- Holds the winding and carries the flux of a four-pole, 50 Hz induction motor of 120 W. 6,000 a year, one per motor.
- Frame: aluminium, bore 90 mm. A shoulder of 89 mm bore stops the core's front face, which is the datum.
- The frame can warm by 80 K and must not let the core turn under 0.89 N m.
- A 3 mm pin comes radially through the top of the frame, 25 mm behind the datum, and ends 42.1 mm from the axis.
- Rotor: 51.4 mm across and 50 mm long, level with the core; air gap 0.3 mm.
- Winding: 24 bundles of 280 wires, 0.335 mm thick, drawn in from the bore. Each phase has 1120 turns on 220 V. Copper may fill at most half of a slot.

Alternating flux would heat solid steel, so the core is a stack of 0.5 mm stampings in M400-50A, interlocked in the die.

Two slots per pole and phase give a winding factor of 0.966, so the flux per pole is 220 / (4.44 x 50 x 1120 x 0.966) = 0.92 mWb. Six teeth share it. At 3 mm wide and 50 mm long they average 1.0 T and peak near 1.6 T. The teeth keep that width along the slot, so no neck saturates first. Behind the slots 6.4 mm of steel carries half the flux, at 1.4 T.

Each slot has about 60 mm² for 24.7 mm² of copper, a fill of 41%. Its 2 mm mouth lets the wires in.

The outside is 90.1 mm, a 0.1 mm shrink fit. Aluminium outgrows steel by 90 x 0.000011 x 80 = 0.08 mm, which leaves little grip when hot. The pin then takes 0.89 N m / 45 mm = 20 N. Its hole lies over a slot and leaves 2.3 mm of steel below the drill's point.

The model, in CadQuery:

```python
"""Stator core. z = 0 is its rear face, and the datum is the front face at z = 50; Y is up."""

from math import cos, pi, radians, sin, tan
import cadquery as cq

FRAME_BORE = 90
CORE_L = 50
STATOR_BORE = 52
SHRINK_FIT = 0.1
CORE_PIN_D = 3
CORE_PIN_HOLE_L = 3.2
SLOTS, TOOTH_W, SLOT_MOUTH, SLOT_IN, SLOT_OUT = 24, 3, 2, 27, 35.5


def lean(height, angle):
    return height * tan(radians(angle))


def drilled(d, depth):
    """A blind hole from y = 0 down, with the drill's point."""
    return (
        cq.Workplane("XY")
        .polyline([(0, 0), (d / 2, 0), (d / 2, -depth), (0, -depth - lean(d / 2, 31))])
        .close()
        .revolve(360, (0, 0), (0, 1))
    )


SLOT_HALF = pi / SLOTS


def slot_radius(centre):
    return centre * sin(SLOT_HALF) - TOOTH_W / 2


def slot_cutter(start=SLOT_IN, centre=SLOT_OUT):
    """A slot along X between teeth of even width: square at start, round about centre, with its mouth."""
    r = slot_radius(centre)
    neck = (start, r / cos(SLOT_HALF) - (centre - start) * tan(SLOT_HALF))
    flank = (centre - r * sin(SLOT_HALF), r * cos(SLOT_HALF))
    slot = (
        cq.Workplane("XY")
        .moveTo(*flank)
        .lineTo(*neck)
        .lineTo(neck[0], -neck[1])
        .lineTo(flank[0], -flank[1])
        .threePointArc((centre + r, 0), flank)
        .close()
        .extrude(CORE_L)
    )
    mouth = cq.Workplane("XY").center(start, 0).rect(4, SLOT_MOUTH).extrude(CORE_L)
    return slot.union(mouth)


def stator_stack():
    slot = slot_cutter().val()
    return (
        cq.Workplane("XY")
        .circle((FRAME_BORE + SHRINK_FIT) / 2)
        .circle(STATOR_BORE / 2)
        .extrude(CORE_L)
        .polarArray(0, 0, 360, SLOTS)
        .eachpoint(lambda loc: slot.moved(loc), combine="cut")
    )


CORE_PIN_AT = (0, (FRAME_BORE + SHRINK_FIT) / 2, CORE_L / 2)

# The pin's hole is drilled through frame and core together after shrinking; here in the core alone
result = stator_stack().cut(drilled(CORE_PIN_D, CORE_PIN_HOLE_L).translate(CORE_PIN_AT))
```
